- Moving part of a proportional air valve that feeds one cylinder of a robot arm.
- Runs in a hardened sleeve, 8 mm bore, 39 mm long. Datum: the sleeve's middle.
- Ports: pairs of opposed 3.2 mm holes. Supply at 0, cylinder ports at ±7 mm, vents at ±14 mm.
- At the null both cylinder ports must be shut, so that the arm holds. Movement either way feeds one and vents the other, gradually.
- A voice coil moves it ±1.5 mm through a 0.8 mm spring wire, which comes in at one end. Coil and sleeve don't line up perfectly, and friction must stay low.
- It mustn't leave the sleeve's bore at either end.
- Filtered air, 0.6 MPa.
- Fourteen a year.

There is no seal on a part that must move lightly, so the fit itself does the sealing: 7.988 mm lands in an 8 mm bore. That calls for 420 stainless, turned, hardened and ground.

Two lands 3.8 mm wide stand over the 3.2 mm cylinder ports and overlap them by 0.3 mm on each side. At full travel 1.2 mm of port is open. A fine groove round each land evens out the pressure, which would otherwise press it against one side. Between the lands the spool is necked to 5.5 mm for the air.

At 36 mm long it just reaches the sleeve's ends at full travel. The wire runs through a 3 mm bore and is bonded only in the last 7 mm, in a 0.9 mm hole. Its free length bends, so a coil that is out of line puts little side load on the lands.

CAD program (OpenSCAD, mm):

```openscad
// Spool. Closed centre: two lands shut the work ports, and throttle them as they open. No land leaves the sleeve.
//
// The coil moves it by a spring wire through its bore, which is bonded at the far end while the spool stands at its null.

$fn = 96;

SPOOL = 8;
SPOOL_NECK = 5.5;
SPOOL_HALF = 18;
SPOOL_PLAY = 0.012;
SPOOL_LAP = 0.3;
SPOOL_BORE = 3;
BALANCE_GROOVE = [6.6, 0.5];  // root diameter, width
DRIVE_WIRE = 0.8;
WIRE_GRIP = 7;
// port size; work ports and vents from the middle
VALVE_WAY = 3.2;
VALVE_WORK = 7;
VALVE_VENT = 14;

land = SPOOL - SPOOL_PLAY;
lap = VALVE_WAY / 2 + SPOOL_LAP;
end = VALVE_VENT + VALVE_WAY / 2;
root = BALANCE_GROOVE[0];
wide = BALANCE_GROOVE[1];
edge = 0.3;
eps = 0.01;

// The half profile of a bar with broken outer edges.
module bar(diameter, start, end, edge) {
    r = diameter / 2;
    polygon([
        [0, start], [r - edge, start], [r, start + edge],
        [r, end - edge], [r - edge, end], [0, end]
    ]);
}

// The half profile of a groove, open to the outside.
module groove(root, start, stop) {
    translate([root / 2, start])
        square([SPOOL / 2, stop - start]);
}

// The half profile of a hole along the axis.
module hole(diameter, start, stop) {
    translate([-eps, start])
        square([diameter / 2 + eps, stop - start]);
}

rotate_extrude()
    difference() {
        bar(land, -SPOOL_HALF, SPOOL_HALF, edge);

        groove(SPOOL_NECK, -end, -VALVE_WORK - lap);
        groove(SPOOL_NECK, lap - VALVE_WORK, VALVE_WORK - lap);
        groove(SPOOL_NECK, VALVE_WORK + lap, end);

        for (z = [-VALVE_WORK, VALVE_WORK])
            groove(root, z - wide / 2, z + wide / 2);

        hole(SPOOL_BORE, -SPOOL_HALF - eps, SPOOL_HALF - WIRE_GRIP);
        hole(DRIVE_WIRE + 0.1, SPOOL_HALF - WIRE_GRIP - eps, SPOOL_HALF + eps);
    }
```
